- Two small end switches sit on the outside of a drone's leg drive. They need cover from grass and fingers.
- Datum: the leg's pivot; x outward, z up.
- Each switch case is 5.8 mm thick and lies against the drive's flat side. M1.6 screws pass through both cases at x = 20.5 and x = -15.9, at z = 2.55 and 9.05.
- Between the cases a pin end, 4 mm across, slides along at z = 10. It stands 4.8 mm out from the same flat side and must never be touched.
- Bare switch terminals point away from each other, from 1.5 to 5 mm beyond the screws' centres.
- Push to withstand: 20 N from a finger, midway.
- 2,000 a year.

The cover can lie on the two switch cases and share their four screws, so it is a flat strip with four 2 mm holes. Bare terminals lie close under its ends, which rules out bare metal. Phenolic laminate insulates, and is drilled and routed from sheet without tooling.

The strip is 48.4 x 12.5 mm, which leaves 3 mm above and below the hole centres and 6 mm past them at each end. The terminals run 5 mm past the screws, so with 3 mm at the ends too, the last 2 mm of each would stand bare to fingers and wet grass. Its corners are rounded to 2 mm. The outer terminals reach 5.3 mm above and below the strip's middle, and a 3 mm corner would cover their tips by only 0.1 mm, less than the screws' play of 0.2 mm.

The thickness comes from the moving pin. The cases hold the strip 5.8 mm off the drive and the pin stands out 4.8, so there is 1 mm between them. A 20 N push midway between the screws, 36 mm apart, bends a 1.6 mm strip by about 0.7 mm, taking 7 GPa for the laminate. The stress is 34 MPa. At 1.2 mm it would bend 1.6 mm and touch the pin.

The model, in CadQuery:

```python
"""Switch guard, drawn flat: x outward from the leg's pivot, y is the height above it (the brief's z), and z is the thickness."""

import math
import cadquery as cq

LEG_SWING = 76
MICRO_PITCH = 6.5  # between the mounting holes
MICRO_HOLE = 2  # mounting hole
MICRO_HINGE = (-5.4, 5.3)  # the lever's hinge: along the switch case from its middle, and from the line of its holes towards the lever
MICRO_LEVER = (10.8, 0.3, 3.2)  # length, thickness, width
MICRO_LIFT = 12.5  # the lever's slope at rest; it switches at 5 and may be pressed to 2
NUT_Z = 10
STRIKER_D = 4
CRANK = LEG_SWING / 2
NUT_X, LOCK_X = NUT_Z * math.tan(math.radians(CRANK)), 12.5  # the swing's ends, and the locked place
SWITCH_Z = 5.8
SWITCH_PRESS = 9
SWITCH_SLOPE = math.radians(MICRO_LIFT - SWITCH_PRESS)
SWITCH_OFF = MICRO_HINGE[1] + (NUT_Z - SWITCH_Z - MICRO_HINGE[0]) * math.tan(SWITCH_SLOPE) + (STRIKER_D + MICRO_LEVER[1]) / 2 / math.cos(SWITCH_SLOPE)
SWITCH_X = (LOCK_X + SWITCH_OFF, -NUT_X - SWITCH_OFF)  # down, up
SWITCH_HOLES = [(x, SWITCH_Z + side * MICRO_PITCH / 2) for x in SWITCH_X for side in (-1, 1)]
GUARD_T = 1.6
GUARD_EDGE = 3  # above and below the holes' centres
GUARD_END = 6  # past the holes' centres at each end: the bare terminals run to 5
GUARD_CORNER = 2  # small enough to cover the outer terminals' tips

guard = (
    cq.Workplane("XY")
    .center(sum(SWITCH_X) / 2, SWITCH_Z)
    .rect(SWITCH_X[0] - SWITCH_X[1] + 2 * GUARD_END, MICRO_PITCH + 2 * GUARD_EDGE)
    .extrude(GUARD_T)
    .edges("|Z")
    .fillet(GUARD_CORNER)
)
holes = cq.Workplane("XY").pushPoints(SWITCH_HOLES).circle(MICRO_HOLE / 2).extrude(GUARD_T)

result = guard.cut(holes)
```
